To regenerate a cryopump, nitrogen at up to 65 °C is released inside its cold radiation shield. This part carries the gas up there from a fitting under the vessel. It stands upright.

Measured from the vessel floor:

- The fitting holds it in a 6.45 mm bore from -78.5 to -58 mm. The joint must be vacuum-tight, and the gas arrives at the lower end.
- The shield's floor lies from 161.2 to 162.7 mm, with an 11 mm hole round the part.
- Above that, the space is free up to 300 mm.

The shield runs at about 80 K while this part stays near room temperature, so they must never touch. What stands inside the shield radiates up to 429 W/m² and should add little heat. Melt water on the shield's floor must not run into the outlet. I expect a flow of 57 L/min at most. Yearly need: 300.

A straight piece of quarter-inch 304L tube does this job, sawn to 265 mm. Its 6.35 mm outside leaves 0.1 mm in the fitting's bore for braze.

From -78.5 mm it reaches 186.5 mm, so the outlet stands 24 mm above the shield's floor, clear of water. It is short because it is warm. The exposed side is π × 6.35 × 24 = 480 mm² and the open end adds 32 mm², which together at 429 W/m² radiate 0.22 W at most.

The wall is 0.9 mm, which leaves a 4.55 mm bore of 16.3 mm². At 57 L/min, or 950 cm³/s, the gas moves at about 58 m/s, far below the speed of sound.

There is no upper support, since that would bridge warm tube and cold shield. The tube has 2.3 mm of room in the shield's hole. If it tilts by the whole 0.1 mm of play over its 20.5 mm seat, it moves about 1.1 mm there and still stands clear.

The part in CadQuery (millimetres):

```python
"""Purge tube, upright from its lower end at z = 0; the vessel floor is at z = 78.5."""

import cadquery as cq

PURGE_D = 6.35
PURGE_WALL = 0.9
PURGE_L = 265

inside = PURGE_D - 2 * PURGE_WALL

result = cq.Workplane("XY").circle(PURGE_D / 2).circle(inside / 2).extrude(PURGE_L)
```
